Design the metal core of a 160 mm rail-car wheel; 48 are needed a year. A wheel maker casts a polyurethane tread onto it, 50 mm wide and with an inside diameter of 130 mm. The core slides onto a 35 mm shaft seat, 71 mm long from its shoulder, and the tread starts level with that shoulder. A key 10 × 8 mm and 50 mm long, sunk 5 mm into the shaft, begins 11 mm from the shoulder. A 45 mm washer on the shaft's end must be able to press the core against the shoulder. On one wheel in four the seat runs on instead, and a clamp coupling 67 mm in diameter, which starts 72 mm from the shoulder, keeps the core in place. The wheel carries 4.2 kN rolling and 7 kN standing, and one wheel may have to take the full braking torque of 200 N m.

The core is a solid disc with a hub on its outer side, turned from a sawn slug of C45. At 48 a year a casting pattern doesn't pay, and the disc weighs only about 5.3 kg.

The rim is 130 mm in diameter and 50 mm wide, as the tread asks. Alone it would end before the key does, so a 70 mm hub adds 22 mm. The total of 72 mm reaches the coupling, and stands 1 mm beyond the 71 mm seat, which lets the washer press on the hub before it meets the shaft.

The keyway is broached right through, 10 mm wide, with 0.3 mm of room over the key. At 200 N m the key bears on 3 × 40 mm of hub: 200 / 0.0175 / 120 = 95 MPa.

Rim and bore stay free of paint, for the tread's bond and the shaft's fit.

The model, in build123d:

```python
"""Wheel centre."""

from collections import namedtuple
from build123d import *

WHEEL_W = 50
RIM_D = 130
HUB_D = 70
HUB_L = 22
WHEEL_BORE = 35
AXLE_KEY = (10, 8, 50, 5)
COARSE = {3: 0.5, 4: 0.7, 5: 0.8, 6: 1, 8: 1.25, 10: 1.5, 12: 1.75, 14: 2, 16: 2, 20: 2.5}
SUNK_D = 8.96
MOUTH = 1
ON = (Align.CENTER, Align.CENTER, Align.MIN)
PX = (1, 0, 0)
PY = (0, 1, 0)
PZ = (0, 0, 1)
NZ = (0, 0, -1)
Bore = namedtuple("Bore", "at along d depth kind", defaults=["drill"])  # kind: drill, blind, tap, blind tap, fine tap, ream or sink


def at(x, y, z, up=PZ, across=None):
    """A place whose z points along up, and its x along across."""
    return Plane((x, y, z), across or (PZ if up[0] and up[1] else PY if up[0] else PX), up).location


def tap_drill(d):
    return round(d - COARSE.get(d, 0), 1)


def pilot_depth(d, depth):
    return depth + 3 * COARSE[d]


def drill(bores):
    """Cuts a list of holes into the piece in hand."""
    for bore in bores:
        with Locations(at(*bore.at, bore.along)):
            Cylinder(bore.d / 2, bore.depth, align=ON, mode=Mode.SUBTRACT)
            if bore.kind == "sink":
                Cone(SUNK_D / 2, bore.d / 2, (SUNK_D - bore.d) / 2, align=ON, mode=Mode.SUBTRACT)
            if bore.kind in ("blind", "blind tap"):
                pilot, depth = (bore.d, bore.depth) if bore.kind == "blind" else (tap_drill(bore.d), pilot_depth(bore.d, bore.depth))
                Cylinder(pilot / 2, depth, align=ON, mode=Mode.SUBTRACT)
                with Locations((0, 0, depth)):
                    Cone(pilot / 2, 0, 0.3 * pilot, align=ON, mode=Mode.SUBTRACT)


Round = namedtuple("Round", "steps bore tapped lead ends", defaults=[0, 0, 0.5, 1])  # steps: (diameter, length) from z = 0 up; tapped: how deep, from the top, or from both if ends is 2


def turned(shape):
    """A stepped round piece on z, with lead-in chamfers at both ends."""
    with BuildPart() as piece:
        z = 0
        for d, length in shape.steps:
            with Locations((0, 0, z)):
                Cylinder(d / 2, length, align=ON)
            z += length
        ends = piece.edges().filter_by(GeomType.CIRCLE).group_by(Axis.Z)
        chamfer(ends[0] + ends[-1], shape.lead)
        if shape.bore:
            kind = "blind tap" if 0 < shape.tapped < z else "drill"
            drill([Bore((0, 0, z), NZ, shape.bore, shape.tapped or z, kind), Bore((0, 0, 0), PZ, shape.bore, shape.tapped, kind)][:shape.ends])
        for mouth in [at(0, 0, z, NZ), at(0, 0, 0)][:2 if shape.bore > 25 else bool(shape.tapped) * shape.ends]:
            with Locations(mouth):
                Cone(shape.bore / 2 + MOUTH, shape.bore / 2, MOUTH, align=ON, mode=Mode.SUBTRACT)
    return piece.part


def key_top(key, d):
    """From the axis to the floor of a hub's keyway."""
    return d / 2 - key[3] + key[1] + 0.3


WHEEL_CENTRE = Round([(RIM_D, WHEEL_W), (HUB_D, HUB_L)], WHEEL_BORE, lead=1)
shape = WHEEL_CENTRE

with BuildPart() as hub:
    add(turned(shape))
    Box(key_top(AXLE_KEY, WHEEL_BORE), AXLE_KEY[0], sum(length for _, length in shape.steps), align=(Align.MIN, Align.CENTER, Align.MIN), mode=Mode.SUBTRACT)

result = hub.part
```
